A quadcopter stands on its four arm tips, and this piece protects two of them; a mirrored one serves the other two. With the datum on the motor's axis at the arm's underside and x outward, the tip is 3.5 mm thick with corners at (4.3, −8.1), (6, −7.4), (15, 4.2), (14.2, 6.3), (11.4, 7.9), (7.7, 6.3) and (4.3, 8.1), rounded to 1.6 mm. Inward of these it narrows to a waist at (0, −5.9) and (0, 5.9). A 4.4 mm hole on the axis gives the motor's shaft room, and must stay open below. A motor base 16 mm across sits on top. Its two outer M2 screws enter from below at 45° to the arm, on a 9 or 12 mm circle, with heads up to 4 mm wide. The aircraft's nose hangs 3 mm below the datum and must stay off flat ground. It weighs 250 g and lands hard, on stones or wet grass. Make 2,000 a year of this hand.

The guard must grip before the motor is fitted and survive hard landings, so I make it a stretchy boot in injection moulded TPU. Its pocket is 0.1 mm tight on each side and in height, and a lip reaches 0.7 mm in over the arm's top edge. The lip is cut away on a 16.8 mm circle to clear the motor.

For flight, the two outer motor screws clamp it. Each has a 4.4 mm wide recess with a 0.6 mm floor between head and arm, slotted for both circles. The heads sit beside the foot and above its sole, away from the ground.

The faceted foot reaches 3.5 mm below the arm, which lifts the nose 0.5 mm clear. The walls are 1.3 mm at the rim, with 1° of draft outside, and the lip's edge is bevelled by 0.5 mm. That leaves its mouth 0.2 mm smaller than the arm on each side, so the fitter stretches it that far by hand before the bevel rides over the arm.

The model, in FreeCAD:

```python
"""Guard A. A tight boot round the arm's tip, with a lip over it, a faceted foot, and a seat for each of the two outer motor screws."""

import math
import FreeCAD as App
import Part
from FreeCAD import Vector

ARM_T = 3.5
FOOT_H = 3.5
CLEAR_D = 2.2
PAD = [(-4.8, -8.5), (0, -5.9), (4.3, -8.1), (6, -7.4), (15, 4.2), (14.2, 6.3), (11.4, 7.9), (7.7, 6.3), (4.3, 8.1), (0, 5.9), (-4.8, 8.5)]
PAD_R = 1.6
MOTOR_CIRCLES = (9, 12)  # motor standards 9 mm and 12 mm, M2
SQUEEZE = 0.1  # a boot's pocket is this much lower than what it grips, and as much smaller on each side
LEAD_IN = 0.5
GUARD_LIP, GUARD_DRAFT = 0.7, 1
MOTOR_BASE_D, RIM_START = 16.8, 3  # the rim stays clear of the base of an 1804 motor
GUARD_WALL, GUARD_FLOOR, GUARD_RIM = 1.3, 1, 1.1
GUARD_START = 1.8
GUARD_RECESS, GUARD_SHAFT_ROOM = 4.4, 4.8
GUARD_SEAT = 0.6  # the floor of each recess, which an outer motor screw's head clamps to the arm
FOOT_TOP = [(4.2, 0), (7, -3), (8, -6.3), (15.8, 4.1), (15, 6.8), (11.5, 8.6), (7.2, 4.6)]
FOOT_SOLE = [(6.8, 1.4), (8.4, -0.8), (10.4, -1.6), (13.4, 2), (13.2, 5), (11.3, 5.6), (7.8, 3.4)]
MOTOR_SLOT = tuple(d / 2 for d in MOTOR_CIRCLES)


def rounded(points, radius, grow=0):
    """A polygon with rounded corners, grown or shrunk. The points run counterclockwise."""
    points = [Vector(x, y, 0) for x, y in points]
    arcs = []
    for i, point in enumerate(points):
        before = (point - points[i - 1]).normalize()
        after = (points[(i + 1) % len(points)] - point).normalize()
        side = 1 if before.cross(after).z > 0 else -1  # -1 at an inner corner
        inward = (after - before).normalize()
        centre = point + inward * (radius / math.cos(before.getAngle(after) / 2))
        r = radius + side * grow
        arcs.append((centre + Vector(before.y, -before.x, 0) * (side * r),
                     centre - inward * r,
                     centre + Vector(after.y, -after.x, 0) * (side * r)))
    edges = []
    for i, arc in enumerate(arcs):
        edges.append(Part.LineSegment(arcs[i - 1][2], arc[0]).toShape())
        edges.append(Part.Arc(*arc).toShape())
    return Part.Face(Part.Wire(edges))


def diagonal_slots(radii, width, depth):
    """Four radial slots at 45 degrees, which take two hole patterns."""
    near, far = radii
    r = width / 2
    outline = Part.Wire([
        Part.LineSegment(Vector(near, -r, 0), Vector(far, -r, 0)).toShape(),
        Part.Arc(Vector(far, -r, 0), Vector(far + r, 0, 0), Vector(far, r, 0)).toShape(),
        Part.LineSegment(Vector(far, r, 0), Vector(near, r, 0)).toShape(),
        Part.Arc(Vector(near, r, 0), Vector(near - r, 0, 0), Vector(near, -r, 0)).toShape(),
    ])
    slot = Part.Face(outline).extrude(Vector(0, 0, -depth))
    slots = [slot.rotated(Vector(0, 0, 0), Vector(0, 0, 1), angle) for angle in (45, 135, 225, 315)]
    return slots[0].multiFuse(slots[1:]).removeSplitter()


def tip_shape(grow, start=GUARD_START / 2):
    """The outer half of the motor pad, grown or shrunk."""
    half = Part.makeBox(50, 50, 2, Vector(start, -25, -1))
    return rounded(PAD, PAD_R, grow).common(half).Faces[0]


def tip_wire(z, grow, start=GUARD_START / 2):
    """The outline of the tip shape at a height."""
    return tip_shape(grow, start).OuterWire.translated(Vector(0, 0, z))


seat = ARM_T - SQUEEZE
top = seat + GUARD_RIM
lean = (top + GUARD_FLOOR) * math.tan(math.radians(GUARD_DRAFT))

guard = Part.makeLoft([tip_wire(-GUARD_FLOOR, GUARD_WALL - SQUEEZE + lean, GUARD_START - lean),
                       tip_wire(top, GUARD_WALL - SQUEEZE, GUARD_START)], True, True)
guard = guard.cut(tip_shape(-SQUEEZE).extrude(Vector(0, 0, seat)))
guard = guard.cut(tip_shape(-GUARD_LIP).extrude(Vector(0, 0, top)))
guard = guard.cut(Part.makeLoft([tip_wire(top - LEAD_IN, -GUARD_LIP), tip_wire(top, LEAD_IN - GUARD_LIP)], True, True))

rim_z = seat - SQUEEZE
guard = guard.cut(Part.makeCylinder(MOTOR_BASE_D / 2, top, Vector(0, 0, rim_z)))
guard = guard.cut(Part.makeBox(2 * RIM_START, 2 * MOTOR_BASE_D, top, Vector(-RIM_START, -MOTOR_BASE_D, rim_z)))

sections = []
for z, corners in ((-GUARD_FLOOR, FOOT_TOP), (-FOOT_H, FOOT_SOLE)):
    sections.append(Part.makePolygon([Vector(x, y, z) for x, y in corners + corners[:1]]))
guard = guard.fuse(Part.makeLoft(sections, True, True)).removeSplitter()
guard = guard.cut(diagonal_slots((0, MOTOR_SLOT[1]), GUARD_RECESS, FOOT_H))

seats = diagonal_slots((0, MOTOR_SLOT[1]), GUARD_RECESS, GUARD_SEAT)
seats = seats.common(Part.makeBox(50, 50, 10, Vector(GUARD_START / 2, -25, -5)))
seats = seats.cut(diagonal_slots(MOTOR_SLOT, CLEAR_D, GUARD_SEAT))
seats = seats.cut(Part.makeCylinder(GUARD_SHAFT_ROOM / 2, GUARD_SEAT, Vector(0, 0, -GUARD_SEAT)))
guard = guard.fuse(seats).removeSplitter()

result = guard
Part.show(result)
```
